Job: carry a rubber tyre and join it to the driven axle of a small robot vacuum. The robot changes direction by swinging both wheels round on the spot, so the tyre is also pushed sideways.

- Axle: 2 mm steel, plain to its ends, reaching 15.5 mm from the middle of the carrier.
- Tyre: natural rubber, 20 mm outside and 5 mm wide, centred 12.8 mm from the middle. Its inside will be moulded to suit this part; it needs at least 2.5 mm of rubber under the middle of the tread.
- Carrier: its side stands 9.6 mm from the middle and does not turn with the wheel.
- Load 1.4 N upright; torque up to 11 mN m if one wheel takes it all.
- The tyre may neither creep round nor walk off toward the carrier.
- Two a robot, 400,000 a year.

With 2.5 mm of rubber inside a 20 mm tyre, nothing under the middle of the tread may be more than 15 mm across. I make the rim 13 mm, which leaves room for ribs on it. Nylon is tough enough for a press fit on a plain shaft, which stretches it by 3%, so the bore is 1.94 mm and 5.4 mm long, the full width of the hub. Between the lead-ins 4.8 mm of it grips. Even when damp nylon has relaxed to a modulus of about 300 MPa, the fit still presses with about 5 MPa. At a friction of 0.2 that holds 0.2 x 5 x π x 2 x 4.8 x 1 = 30 mN m, against the 11 asked.

Stretch alone might let the tyre creep. Six ribs across the rim, 1.2 mm wide and standing 0.7 mm proud, key it. At 11 mN m and a radius of 6.5 mm they share 1.7 N. A flange 0.9 mm thick on the inner side stops the tyre from walking toward the carrier. The outer side stays open, so the tyre can be pushed on.

The hub stands 0.2 mm out from the flange and 0.3 mm from the carrier. If the axle shifts, this small face rubs and the flange doesn't. Web, rim and hub are all about 1.5 mm thick, so the rim should mould round.

CAD program (FreeCAD, mm):

```python
"""Wheel. Its inner side is on -z; z = 0 is the middle of the tyre, 12.8 mm from the middle of the carrier."""

import FreeCAD as App
import Part
from FreeCAD import Vector

PRESS_BORE = 1.94
TYRE_W = 5
RIM_D = 13
TYRE_KEYS = 6
ORIGIN = Vector(0, 0, 0)
Z = Vector(0, 0, 1)


def profile(*points):
    """A closed outline through (radius, height) points."""
    corners = [Vector(x, 0, z) for x, z in points]
    return Part.Face(Part.makePolygon(corners + corners[:1]))


def turned(*points):
    return profile(*points).revolve(ORIGIN, Z, 360)


def block(w, l, z0, z1, at=(0, 0)):
    x, y = at
    return Part.makeBox(w, l, z1 - z0, Vector(x - w / 2, y - l / 2, z0))


def bore(d, z0, z1):
    """A shaft hole with a lead-in at both ends."""
    return turned((0, z0), (d / 2 + 0.2, z0), (d / 2, z0 + 0.3), (d / 2, z1 - 0.3), (d / 2 + 0.2, z1), (0, z1))


r, half = RIM_D / 2, TYRE_W / 2
wheel = turned((0, -half - 0.4), (2.4, -half - 0.4), (2.4, -half - 0.2), (r + 0.8, -half - 0.2), (r + 0.8, -half + 0.7), (r, -half + 0.7), (r, half - 1.4), (r - 0.3, half), (r - 1.4, half),
               (r - 1.5, -half + 1.3), (2.5, -half + 1.3), (2.4, half), (0, half))
# ribs that key the tyre
rib = block(1.4, 1.2, -half + 0.7, half - 1.4, at=(r, 0))
ribs = [rib.rotated(ORIGIN, Z, i * 360 / TYRE_KEYS) for i in range(TYRE_KEYS)]
wheel = wheel.multiFuse(ribs).removeSplitter()
wheel = wheel.cut(bore(PRESS_BORE, -half - 0.4, half))

result = wheel
Part.show(result)
```
